Under a chiller's tank the steel floor can be at −15 °C, in air of 23 °C and 50 % humidity. Uninsulated, it would drip day and night. This part insulates the floor between the two skids on which the tank stands. 400 a year.

- The tank's floor is flat and 440 long. The tank's front and rear carry 20 of foam of their own, which ends level with the floor; the space under it is free.
- The skids run lengthwise. Their inner sides are already insulated, up to the floor, and leave 291.4 between them.
- Two water pipes cross below the tank. Their clips reach to 25 under its floor, and nothing may rest on them.
- The part goes in from the front, after the tank's welding is finished, and has to stay up without support from below.
- Its outer surface must stay above the dew point, 12 °C.
- It carries only its own weight. Some fluorinated fluid may reach it if the tank leaks.

Thickness is the one real choice here, and it is bounded on both sides.

For foam of 0.036 W/mK, with 8 W/m²K to the air, 20 mm keeps the lower surface at 23 − 38 x 0.125 / (0.556 + 0.125) = 16 °C. That is 4 K above the dew point. With 10 mm it would be 11 °C, and wet. Below, the pipes' clips leave 25; a slab of 20 keeps 5 clear of them.

The foam has closed cells, so that moist air cannot creep in and freeze against the steel. It is cut from plain slab and glued to the floor; at this weight it needs no other support.

It is 480 long, 20 past the floor at each end, and 291 wide. That leaves 0.2 on each side, enough to slide it in from the front and little enough that no strip of cold steel lies bare beside the skids.

The extra length closes the corners. A slab of 440, like the floor, would meet the foam on the tank's front and rear only along an edge, and on its end faces, 5 below the floor, heat would have only some 9 mm of foam to pass: 23 − 38 x 0.125 / (0.25 + 0.125) = 10 °C, which is 2 K under the dew point, and colder still higher up. At 480 the slab reaches under that foam and is glued to it, and from the floor's edge to the end faces heat has 20 mm to pass, as it has straight down.

CAD program (OpenSCAD, mm):

```openscad
// Floor foam.

$fn = 96;

SUB_X = [-400, 40];
FOAM = 20;
SKID_Y = 160;
SKID_FOAM = 12;

SUB_L = SUB_X[1] - SUB_X[0];

// A rectangle about a centre, between two heights.
module slab(width, height, zs, centre = [0, 0]) {
    translate([centre[0], centre[1], zs[0]])
        linear_extrude(zs[1] - zs[0])
            square([width, height], center = true);
}

// Reaches under the foam on the tank's front and rear, to close the corners
slab(SUB_L + 2 * FOAM, 2 * (SKID_Y - SKID_FOAM) - 5, [0, FOAM]);
```
